The power bay of a control cabinet needs a door that also serves as the operating panel. The opening's front is 540 mm wide; the door may fill 76 to 794 mm above the floor and stands 20 mm proud of the cabinet, without touching it. Two weld-on lift-off hinges sit at its right edge, 151 and 736 mm up. A quarter-turn lock near the left edge needs a passage for its 20 mm boss at 465 mm, and two M4 screws at 380 and 487 mm. An emergency stop, a lamp and three selectors, all for standard 22 mm holes, are worked by a standing person; the stop is struck with the flat of the hand. A fan keeps slight pressure inside against wood dust. We build 120 a year.

This door gets slapped at the stop button, so it needs stiffness more than strength. It is a pan of 1.52 mm DC01 with all four edges bent back, 540 x 718 mm and about 5 kg. It is laser-cut, so all its holes come in the same setting.

The edges are 19 mm deep, which leaves 1 mm to the cabinet. The right one gives the hinges a folded edge to be welded to.

Five 22.3 mm holes lie in one row at 650 mm, in the upper part of the door. They are 74 mm apart, which leaves about 39 mm between the 40 mm stop button and the device beside it.

The lock sits 38 mm from the left edge, where its cam can reach behind the cabinet's edge. Its hole is 20.4 mm, with 4.5 mm holes for the screws.

The part in OpenSCAD (millimetres):

```openscad
// Lower door.

$fn = 96;

SHEET = 1.52;
CLEAR_4 = 4.5;  // clearance hole for M4
CAB_W = 540;
DOOR_T = 20;
DOOR_GAP = 3;
DOOR_OFF = 1;
DOOR_LINES = [74.5, 795.5];  // below and above the lower door
LOCK = 430;
LOCK_X = -232;
LOCK_PIVOT = 35;
LOCK_BOSS = 20;
LOCK_SCREWS = [-50, 57];
BUTTON_HOLE = 22.3;
BUTTON_Z = 650;
BUTTON_X = [for (k = [0:4]) (k - 2) * 74 - 8];
eps = 0.01;

// The lower and upper edge of the front of the cabinet.
bay = [DOOR_LINES[0] + DOOR_GAP / 2, DOOR_LINES[1] - DOOR_GAP / 2];

// A point x, z of the cabinet as a point of the front, which lies face down.
function on_front(x, z) = [x, (bay[0] + bay[1]) / 2 - z];

module hole(point, d) {
    translate([point[0], point[1], -eps])
        cylinder(d = d, h = SHEET + 2 * eps);
}

// The section of a bent sheet: inner bend radius t, outer 2 t.
module folded(w, deep, t) {
    module core() {
        translate([-w / 2 + 2 * t, 2 * t])
            square([w - 4 * t, deep]);
    }
    intersection() {
        difference() {
            offset(r = 2 * t) core();
            offset(r = t) core();
        }
        translate([-w / 2 - 1, -1])
            square([w + 2, deep + 1]);
    }
}

// A sheet with four edges bent up; its outside lies on z = 0.
module pan(w, h, deep, t = SHEET) {
    rotate([90, 0, 0])
        linear_extrude(height = h - 4 * t - 0.6, center = true)
            folded(w, deep, t);
    rotate([90, 0, 90])
        linear_extrude(height = w - 4 * t - 0.6, center = true)
            folded(h, deep, t);
}

difference() {
    pan(CAB_W, bay[1] - bay[0], DOOR_T - DOOR_OFF);

    hole(on_front(LOCK_X, LOCK + LOCK_PIVOT), LOCK_BOSS + 0.4);
    for (z = LOCK_SCREWS)
        hole(on_front(LOCK_X, LOCK + z), CLEAR_4);
    for (x = BUTTON_X)
        hole(on_front(x, BUTTON_Z), BUTTON_HOLE);
}
```
